- Closes the cylinder of a small air gripper from below and forms its mounting base; 6.5 bar inside.
- Datum: centre of the base face, Z up, sizes in mm.
- Housing above: legs end at Z 9. Between them is a recess 25.3 long with its roof at Z 13.2, where a 21.5 × 15.8 oval bore (R5.5) opens; its lead-in widens the mouth by 0.4 a side. Air ducts of 1.4 open at X ±10.1, Y ±8.1; those at +X feed the space under the piston.
- Piston at its lowest: a 13 round cup from Z 1.3 to 8.2, then a 19.1 × 13.4 oval above.
- Gasket: a band 1 wide and 1.9 thick round the bore, with 3.4 eyes at the ducts; squeeze about 0.4.
- Housing threads: four M2 on 32 × 7.
- Wrist: four M3 screws on 32 × 18 pass through; 5 mm sleeves on one diagonal, above and below.
- Adapter: M2 air ports at X ±10, Y 6.8.
- Two 4 mm switches pass up the front at X ±2.5.
- 1,500 a year.

The cover has to seal, locate and pass air in little height. It is milled from 7075-T6 flat bar in two set-ups and hard anodised.

Its shoulders meet the housing at Z 9. The raised middle ends at 13.1, 0.1 mm short of the recess, so the shoulders alone set the height. With a groove 1.4 mm deep, the gasket has 1.5 mm of room and is squeezed by 0.4 mm.

The inside follows the piston: an oval pocket down to Z 7, then a 13.6 mm well down to Z 1. That leaves 0.3 mm round and under the cup. The 1 mm floor sees about 0.75 × 0.65 × 6.8² / 1² = 23 MPa at full pressure.

Three ducts slant inward from the gasket's eyes and are drilled in a jig; two of them reach the base ports. Shallow slots at the pocket's floor lead the opening air under the piston. Sleeve seats on both faces locate housing and wrist.

The model, in build123d:

```python
"""Spring cover."""

import math
from build123d import *

width = 24
block_length = 38
leg_z = 9
lower_bevel = (0.3, 0.3)
edge_break = 0.2
key_length, key_z, key_break = 25, 13.1, 0.15  # raised middle of the cover; it stays clear, so that the shoulders meet the legs
swell, swell_flat, swell_foot = 1, 9.4, 19
sensor_d = 4.2
sensor_throat = 3.5
sensor_pitch = 5
sensor_y = -11.7
mount_x, mount_y = 32, 18
mount_clear = 3.2
seat_d, seat_depth = 5, 2.1
seat_core, seat_core_depth = 4.8, 2.7  # room under the reamer
direct_x, direct_y, direct_depth = 10, 6.8, 4.6  # M2 direct ports in the base, each with a flat of 7 across for the adapter's O-ring
duct_x, duct_y, duct_d = 10.1, 8.1, 1.4  # where the ducts pass the gasket
link_d = 8
link_height = 0.8
link_reach = 2.4
plug_thread = 3.8
bore_length = 21.5
bore_width = 15.8
bore_radius = 5.5
skirt_relief = 1.2
pocket_play, pocket_z = 0.25, 7
well_d, well_z = 13.6, 1
cover_screw_y = 7
cover_screw_z = 3
cover_screw_clear, cover_screw_head = 2.2, 4.1
groove_reach, groove_width, groove_depth, eye_pocket = 1.2, 1.5, 1.4, 3.7  # reach: from the bore to the outer wall
PITCH = {2: 0.4, 2.5: 0.45, 3: 0.5}  # ISO metric coarse
point_angle = 140
arc_x, arc_y = bore_length / 2 - bore_radius, bore_width / 2 - bore_radius
pocket_grow = pocket_play - skirt_relief
groove_z = key_z - groove_depth
swell_radius = (((swell_foot - swell_flat) / 2) ** 2 + swell**2) / (2 * swell)


def corners(x, y):
    return [(-x / 2, -y / 2), (x / 2, -y / 2), (x / 2, y / 2), (-x / 2, y / 2)]


def pair(pitch, y):
    return [(-pitch / 2, y), (pitch / 2, y)]


def link_centre(x, y, grow=0):
    """Middle of the slot that leads from the oval, larger by grow, toward the duct at x, y."""
    u, v = math.copysign(arc_x, x), math.copysign(arc_y, y)
    share = (bore_radius + grow + link_reach - link_d / 2) / math.hypot(x - u, y - v)
    return (u + (x - u) * share, v + (y - v) * share)


def cover_duct(x, y, z):
    """Mouth, direction and length of the cover's duct that slants from the eye at x, y toward the direct port's place, down to height z."""
    mouth = Vector(x, y, groove_z)
    way = (Vector(math.copysign(direct_x, x), math.copysign(direct_y, y), direct_depth) - mouth).normalized()
    return mouth, way, (z - groove_z) / way.Z


mounts = corners(mount_x, mount_y)
seats = mounts[1::2]
cover_screws = corners(mount_x, cover_screw_y)
sensors = pair(sensor_pitch, sensor_y)
ducts_open = [(duct_x, -duct_y), (duct_x, duct_y)]
ducts_close = [(-duct_x, -duct_y), (-duct_x, duct_y)]
ducts = ducts_open + ducts_close
direct_ports = pair(2 * direct_x, direct_y)
cover_ducts = [cover_duct(*ducts_open[0], pocket_z), *(cover_duct(*duct, plug_thread) for duct in pair(2 * duct_x, duct_y))]


def underside(z, x=0, y=0):
    return Plane((x, y, z), (1, 0, 0), (0, 0, -1))


def from_below(z, points):
    return [underside(z, x, y) for x, y in points]


def point_length(d):
    return d / 2 / math.tan(math.radians(point_angle / 2))


def hole(*steps, mouth=0, point=False):
    """A hole down from the origin: steps of (diameter, depth), a chamfer at the mouth, and the drill's point."""
    first, (last, depth) = steps[0][0], steps[-1]
    outline, level = [(0, 0), (first / 2 + mouth, 0)], mouth
    for d, deep in steps:
        outline += [(d / 2, -level), (d / 2, -deep)]
        level = deep
    outline.append((0, -depth - point * point_length(last)))
    with BuildPart() as tool:
        with BuildSketch(Plane.XZ):
            Polygon(*dict.fromkeys(outline), align=None)
        revolve(axis=Axis.Z)
    return tool.part


def tapped(d, thread, drill, mouth=edge_break):
    return hole((d, thread), (d - PITCH[d], drill), mouth=mouth, point=True)


def sleeve_seat():
    return hole((seat_d, seat_depth), (seat_core, seat_core_depth), mouth=edge_break)


def plan(long, bevel=None):
    """Outline of the body from above, with the swelling on its front."""
    x, y = long / 2, width / 2
    end = [(x - bevel[0], -y), (x, bevel[1] - y), (x, y - bevel[1]), (x - bevel[0], y)] if bevel else [(x, -y), (x, y)]
    with BuildSketch() as outline:
        with BuildLine():
            Line((0, -y - swell), (swell_flat / 2, -y - swell))
            RadiusArc((swell_flat / 2, -y - swell), (swell_foot / 2, -y), swell_radius)
            Polyline((swell_foot / 2, -y), *end, (0, y))
            mirror(about=Plane.YZ)
        make_face()
    return outline.sketch


def oval(grow=0):
    """Section of the cylinder, larger by grow on every side."""
    with BuildSketch() as section:
        RectangleRounded(bore_length + 2 * grow, bore_width + 2 * grow, bore_radius + grow)
    return section.sketch


def sensor_grooves():
    """Section of the two C-slots, with the flat lips at their throats."""
    with BuildSketch() as section:
        with Locations(*sensors):
            Circle(sensor_d / 2)
            Rectangle(sensor_throat, sensor_d, align=(Align.CENTER, Align.MAX))
    return section.sketch


with BuildPart() as cover:
    # Block with its raised middle, and the sensor grooves
    extrude(plan(block_length, lower_bevel), leg_z, dir=(0, 0, 1))
    extrude(plan(key_length), key_z, dir=(0, 0, 1))
    chamfer(cover.edges().group_by(Axis.Z)[0], edge_break)
    chamfer(cover.edges().group_by(Axis.Z)[-1], key_break)
    extrude(sensor_grooves(), key_z, dir=(0, 0, 1), mode=Mode.SUBTRACT)

    # Room for the piston's skirt and spring cup
    extrude(Plane.XY.offset(pocket_z) * oval(pocket_grow), key_z - pocket_z, mode=Mode.SUBTRACT)
    with Locations((0, 0, pocket_z)):
        Hole(well_d / 2, pocket_z - well_z)

    # Groove for the gasket
    with BuildSketch(Plane.XY.offset(key_z)):
        add(oval(groove_reach))
        add(oval(groove_reach - groove_width), mode=Mode.SUBTRACT)
        with Locations(*ducts):
            Circle(eye_pocket / 2)
    extrude(amount=-groove_depth, mode=Mode.SUBTRACT)

    # Mounting holes with sleeve seats on both sides, and the cover's screws
    with Locations(*mounts):
        Hole(mount_clear / 2)
    with Locations(*from_below(0, seats), *[(x, y, leg_z) for x, y in seats]):
        add(sleeve_seat(), mode=Mode.SUBTRACT)
    with Locations(*from_below(0, cover_screws)):
        CounterBoreHole(cover_screw_clear / 2, cover_screw_head / 2, cover_screw_z)

    # M2 direct ports in the base with their ducts, and the slots that lead the opening air under the piston
    with Locations(*from_below(0, direct_ports)):
        add(tapped(2, plug_thread, direct_depth), mode=Mode.SUBTRACT)
    for mouth, way, deep in cover_ducts:
        with Locations(Plane(mouth - way, z_dir=-way)):
            add(hole((duct_d, deep + 1), point=True), mode=Mode.SUBTRACT)
    with BuildSketch(Plane.XY.offset(pocket_z)):
        with Locations(*[link_centre(*duct, pocket_grow) for duct in ducts_open]):
            Circle(link_d / 2)
    extrude(amount=link_height, mode=Mode.SUBTRACT)

result = cover.part
```
